An inverted V tail joins an aircraft's two booms. Design its left half; 40 a year.

Datum: the tail's middle, at the trailing edge; x left, y aft, z up. The section is symmetrical, 145 mm chord, 12% thick. The panel starts level at x = 0 against its right-hand partner and ends at x = 436, z = -249, heading 40° down, where a root piece's tongue will follow your hollow. A 12 mm tube, 120 long, links both halves at y = -98.

The rudder surface is 330 mm long and hinges on a 2 mm wire at y = -40, ±25°, with a nose of 5.3 mm radius. It begins 15 mm below the bend. Its servo, 36 x 30 x 10 mm, lies at its middle, shaft at y = -100, under an 88 x 54 mm cover. A fairing under the middle takes two 2.2 mm screws along x, at (y, z) = (-56, -14.5) and (-12, -10).

The half carries about 40 N of air load, in rain and sun.

A bent, hollow aerofoil with a servo bay inside would need several moulds for 40 pieces. Sintered PA12 makes it in one, then it is painted.

The panel runs level, turns through 40° on a 60 mm radius and goes straight for 365 mm, which leaves a straight hinge line. The skin is 1.2 mm. A web 3.5 mm thick parts the nose cell from the main cell and stiffens the skin. At the middle I leave an 8 mm rib to glue to the other half, with three 5 mm holes so powder can leave the cells.

The link tube gets a 12.15 mm bore with solid material round it. The servo's frame grows out of the skin, with pilots for thread-forming screws, and a channel takes its lead. The rudder's cove is 12 mm across, 0.7 mm clear of its nose, and the opening has 1 mm to spare at each end. Two small lugs underneath take the fairing's screws.

The model, in FreeCAD:

```python
"""Left tail panel."""

import math
import FreeCAD as App
import Part
from FreeCAD import Vector

GLUE = 0.15  # bond line
PILOT = {2.2: 1.7, 2.9: 2.3}  # holes for thread-forming screws
TAIL_FOIL, TAIL_CHORD, TAIL_WALL = (0.12, 0, 0.6), 145, 1.2  # foil: thickness, camber, half of the trailing edge
TAIL_HEIGHT, TAIL_CORNER_X, TAIL_SLOPE, TAIL_TOP_RADIUS = 370, 140, 40, 60
TAIL_SPLIT, TAIL_PRINT_TURN = 365, 15  # joint down the panel
TAIL_CELLS = ((-145, -123), (-119.5, -49))
TAIL_RIB, TAIL_DRAINS = 8, (-131, -70, -40)  # the rib at the apex, and its holes for the powder
RUDDER_SPAN, RUDDER_CHORD, RUDDER_NOSE, RUDDER_WIRE, TAIL_SERVO_Y = (15, 345), 40, 5.3, 2, -100
RUDDER_PLAY = 1
APEX_JOINER, APEX_JOINER_Y = (12, 120), -98
APEX_SCREWS, APEX_SCREW_X = ((-56, -14.5), (-12, -10)), 7  # y and z; their seat
APEX_LUG = (5.5, 3)  # the panel's lug for each: thickness, and margin round the screw
SERVO_LUGS = ((-18, -12), (-18, 26))
COVER = (-52, 36, -20, 34)
COVER_SCREWS = [(x, y) for x in (-48, 32) for y in (-15, 29)]
TAIL_COVER_SEAT = 8.9


def slab(x0, x1, y0, y1, z0, z1):
    return Part.makeBox(abs(x1 - x0), abs(y1 - y0), abs(z1 - z0), Vector(min(x0, x1), min(y0, y1), min(z0, z1)))


def rod(a, b, d):
    way = Vector(*b) - Vector(*a)
    return Part.makeCylinder(d / 2, way.Length, Vector(*a), way)


def post(x, y, z0, z1, d):
    return rod((x, y, z0), (x, y, z1), d)


def placed(place, shape):
    return shape.transformed(place.toMatrix())


def foil_point(chord, root, side, shape):
    """A point of a four-digit aerofoil, at root squared of the chord behind the leading edge; the trailing edge is the origin."""
    (thickness, camber, edge), u = shape, root * root
    half = 5 * thickness * chord * (0.2969 * root - 0.126 * u - 0.3516 * u ** 2 + 0.2843 * u ** 3 - 0.1036 * u ** 4) + edge * u
    return Vector(0, chord * (u - 1), 4 * camber * chord * u * (1 - u) + side * half)


def foil_points(chord, side, inset, shape, roots):
    points = [Vector(0, inset - chord, 0)]
    for root in roots[1:]:
        point = foil_point(chord, root, side, shape)
        way = (foil_point(chord, root + 1e-6, side, shape) - point).normalize()
        normal = Vector(0, way.z, -way.y) if root < roots[-1] else Vector(0, 0, -1 / way.y)
        points.append(point + normal * (inset * side))
    return points


def foil(chord, inset, shape, upto=1):
    roots = [upto * (k / 18) ** 1.4 for k in range(19)]
    edges, ends = [], []
    for side in (1, -1):
        points = foil_points(chord, side, inset, shape, roots)
        curve = Part.BSplineCurve()
        curve.interpolate(Points=points, Parameters=roots)
        edges.append(curve.toShape())
        ends.append(points[-1])
    upper, lower = edges
    return Part.Wire([upper, Part.LineSegment(*ends).toShape(), lower])


def servo_bay(seat):
    """The frame round a servo whose cover lies seat below its shaft, and what is cut out of it."""
    x0, x1, y0, y1 = COVER
    frame = slab(x0, x1, y0, y1, -seat, 6.8)
    lugs = [slab(x - 5, x + 5, y, y + math.copysign(9, y), 1, 6).fuse(post(x, y, 1, 6, 7)).removeSplitter() for x, y in SERVO_LUGS]
    room = slab(x0 + 7.5, x1 - 7.5, y0 + 3, y1 - 3, -30, 5.3).cut(lugs)
    cuts = [room, slab(0, 14, y1 - 4, y1 + 20, -30, -seat + 0.5), rod((x0 - 20, 16, 0), (x1 + 20, 16, 0), 7)]
    cuts += [post(x, y, 0, 6.6, PILOT[2.2]) for x, y in SERVO_LUGS]
    cuts += [post(x, y, -seat - 1, -seat + 7, PILOT[2.2]) for x, y in COVER_SCREWS]
    return frame, cuts


def tail_marks():
    """Where the centre line begins and ends this panel's bend: x, z from TAIL_HEIGHT below the datum, and the way it heads, down from level."""
    slope = math.radians(TAIL_SLOPE)
    top = TAIL_TOP_RADIUS * math.tan(slope / 2)
    marks = [(TAIL_CORNER_X - top, TAIL_HEIGHT, 0),
             (TAIL_CORNER_X + top * math.cos(slope), TAIL_HEIGHT - top * math.sin(slope), TAIL_SLOPE)]
    return [App.Placement(Vector(x, 0, z), App.Rotation(Vector(0, 1, 0), heading)) for x, z, heading in marks]


def shift(x, y=0, z=0):
    return App.Placement(Vector(x, y, z), App.Rotation())


APEX = shift(0, 0, TAIL_HEIGHT)
TOP_BEND, PANEL_START = tail_marks()
# a panel lies slanted in its own coordinates, to fit the printer
TAIL_PRINT = App.Placement(Vector(0, 0, 0), App.Rotation(Vector(0, 1, 0), TAIL_PRINT_TURN)) * APEX.inverse()
TAIL_SERVO = shift(sum(RUDDER_SPAN) / 2 - 3, TAIL_SERVO_Y)


def along_tail(section, start, bend, after, end):
    """A section carried along a straight, a bend and a straight."""
    turn = math.radians(TAIL_SLOPE) / 2
    middle = bend.multVec(Vector(TAIL_TOP_RADIUS * math.sin(turn), 0, -TAIL_TOP_RADIUS * (1 - math.cos(turn))))
    path = Part.Wire([
        Part.LineSegment(start.Base, bend.Base).toShape(),
        Part.Arc(bend.Base, middle, after.Base).toShape(),
        Part.LineSegment(after.Base, end.Base).toShape(),
    ])
    return path.makePipeShell([placed(start, section)], True, False)


def tail_cell(y0, y1, inset=TAIL_WALL):
    inside = foil(TAIL_CHORD, inset, TAIL_FOIL, math.sqrt(1 + y1 / TAIL_CHORD))
    if y0 > -TAIL_CHORD:
        inside = Part.Face(inside).common(slab(-1, 1, y0, 0, -20, 20)).Faces[0].OuterWire
    return inside


def apex_lug(x, y, z):
    thick, margin = APEX_LUG
    return slab(x, thick, y - margin, y + margin, z - margin, -0.5)


hinge, (u0, u1), (d, length) = -RUDDER_CHORD, RUDDER_SPAN, APEX_JOINER
frame, cuts = servo_bay(TAIL_COVER_SEAT)
panel, apex = TAIL_PRINT * PANEL_START, TAIL_PRINT * APEX


def run(section, start, end):
    return along_tail(section, apex * shift(start), TAIL_PRINT * TOP_BEND, panel, panel * shift(end))


half = run(foil(TAIL_CHORD, 0, TAIL_FOIL), 0.05, TAIL_SPLIT)
sleeve = placed(apex, slab(-2, length / 2 + 2, APEX_JOINER_Y - 8, APEX_JOINER_Y + 8, -20, 20))
half = half.cut([
    run(tail_cell(*TAIL_CELLS[0]), TAIL_RIB, TAIL_SPLIT + 1),
    run(tail_cell(*TAIL_CELLS[1]), TAIL_RIB, TAIL_SPLIT + 1).cut(sleeve),
    run(tail_cell(-47, -16), TAIL_RIB, 0.5),
])
half = half.cut([placed(apex, rod((0, y, 0), (TAIL_RIB + 1, y, 0), 5)) for y in TAIL_DRAINS])
half = half.fuse(placed(panel * TAIL_SERVO, frame)).removeSplitter()
half = half.cut([placed(panel * TAIL_SERVO, cut) for cut in cuts])
half = half.cut([
    placed(panel, rod((u0 - RUDDER_PLAY, hinge, 0), (u1 + RUDDER_PLAY, hinge, 0), 2 * RUDDER_NOSE + 1.4)),
    placed(panel, slab(u0 - RUDDER_PLAY, u1 + RUDDER_PLAY, hinge - 3.5, 5, -20, 20)),
])
half = half.fuse([placed(apex, apex_lug(0.05, *at)) for at in APEX_SCREWS]).removeSplitter()
half = half.cut([placed(apex, rod((0, y, z), (APEX_SCREW_X, y, z), PILOT[2.2])) for y, z in APEX_SCREWS])
half = half.cut([
    placed(panel, rod((3, hinge, 0), (TAIL_SPLIT, hinge, 0), RUDDER_WIRE + 0.1)),
    placed(apex, rod((0, APEX_JOINER_Y, 0), (length / 2 + 3, APEX_JOINER_Y, 0), d + GLUE)),
])

result = half
Part.show(result)
```
